A hose guide ring, made of 16 mm polished stainless bar with a 140 mm opening, must swivel on an underwater robot's arm. Design the pivot that joins the ring to its bearing. The bearing is a bronze bush, bored to 32 mm and then pressed into its seat with 0.09 mm of interference. It has a 50 mm flange, and measures 28 mm from the flange's outer face to its far end. There an M12 screw with a 44 mm washer keeps the pivot in. The hose loads the ring with up to 300 N, about 90 mm outboard of the bearing. Silt gets everywhere, nobody greases this joint, and the yearly need is two.

316 stainless is the choice here: it welds to the ring and runs in bronze under water without rusting. The journal is 31.8 mm, 0.2 mm under the bore as made. Pressing the bush in closes the bore by up to 0.09 mm, so at least 0.11 mm of play is left, which lets silty water through without jamming. At 28.5 mm long it is 0.5 mm longer than the bush, so the washer clamps on the journal's end and the joint stays free.

A head of 50 mm, matching the bush's flange, takes the thrust and is 16 mm thick. Across it runs a slot 16.2 mm wide and 12 mm deep. The 16 mm ring lies in this slot, which sets it square before it is welded and takes the hose's twist off the weld.

The M12 thread is 20 mm deep, and its drilled point stops about 4 mm short of the slot. The stub is turned from bar, the slot is milled, and the welded piece is passivated.

The part in FreeCAD (millimetres):

```python
"""Swivel stub. z = 0 is the underside of the bush's flange, whose outer face is at z = 3; the ring is welded into the slot in the stub's head."""

import FreeCAD as App
import Part
from FreeCAD import Vector
from math import radians, tan

Z = Vector(0, 0, 1)
G3_8, G1_2, G3_4, G1, G3 = 16.662, 20.955, 26.441, 33.249, 87.884  # ISO 228 pipe threads
PITCH = {4: 0.7, 5: 0.8, 6: 1, 8: 1.25, 10: 1.5, 12: 1.75, 16: 2, 20: 2.5, 24: 3, G3_8: 1.337, G1_2: 1.814, G3_4: 1.814, G1: 2.309, G3: 2.309}
CORE = {4: 3.3, 5: 4.2, 6: 5, 8: 6.8, 10: 8.5, 12: 10.2, 16: 14, 20: 17.5, 24: 21, G3_8: 15, G1_2: 19, G3_4: 24.5, G1: 30.5}
END_FLOAT = 0.5
SWIVEL_LUG_T = 25
SWIVEL_BUSH, SWIVEL_PLAY, SWIVEL_HEAD, SWIVEL_SLOT, SWIVEL_THREAD = (32, 40, SWIVEL_LUG_T, 50, 3), 0.2, (50, 16), (16.2, 12), (12, 20)


def block(size, x, y, z):
    return Part.makeBox(*size, Vector(x - size[0] / 2, y - size[1] / 2, z))


def turn(profile):
    """Revolves the points (radius, z) about z."""
    points = [Vector(r, 0, z) for r, z in profile]
    face = Part.Face(Part.makePolygon(points + points[:1]))
    return face.revolve(Vector(0, 0, 0), Z, 360)


def bore(shape, d, depth, place, way):
    """Flat-bottomed hole that goes in against way."""
    return shape.cut(Part.makeCylinder(d / 2, depth, place, way * -1))


def drill(shape, d, depth, place, way):
    """Blind hole that ends in the drill's point."""
    point = Part.makeCone(d / 2, 0, d / 2 / tan(radians(59)), place - way * depth, way * -1)
    return bore(shape, d, depth, place, way).cut(point)


def tap(shape, d, depth, place, way):
    """Blind thread, drilled three pitches deeper."""
    shape = drill(shape, CORE[d], depth + 3 * PITCH[d], place, way)
    return bore(shape, d, depth, place, way)


SWIVEL_END, SWIVEL_TOP = -SWIVEL_LUG_T - END_FLOAT, SWIVEL_BUSH[4] + SWIVEL_HEAD[1]
_journal = (SWIVEL_BUSH[0] - SWIVEL_PLAY) / 2
SWIVEL_PROFILE = [(0, SWIVEL_END), (_journal - 1, SWIVEL_END), (_journal, SWIVEL_END + 1), (_journal, SWIVEL_BUSH[4]), (SWIVEL_HEAD[0] / 2, SWIVEL_BUSH[4]),
                  (SWIVEL_HEAD[0] / 2, SWIVEL_TOP - 3), (SWIVEL_HEAD[0] / 2 - 3, SWIVEL_TOP), (0, SWIVEL_TOP)]

width, depth = SWIVEL_SLOT
stub = turn(SWIVEL_PROFILE)
stub = stub.cut(block((width, 2 * SWIVEL_HEAD[0], depth), 0, 0, SWIVEL_TOP - depth))
stub = tap(stub, *SWIVEL_THREAD, Vector(0, 0, SWIVEL_END), Z * -1)

result = stub.removeSplitter()
Part.show(result)
```
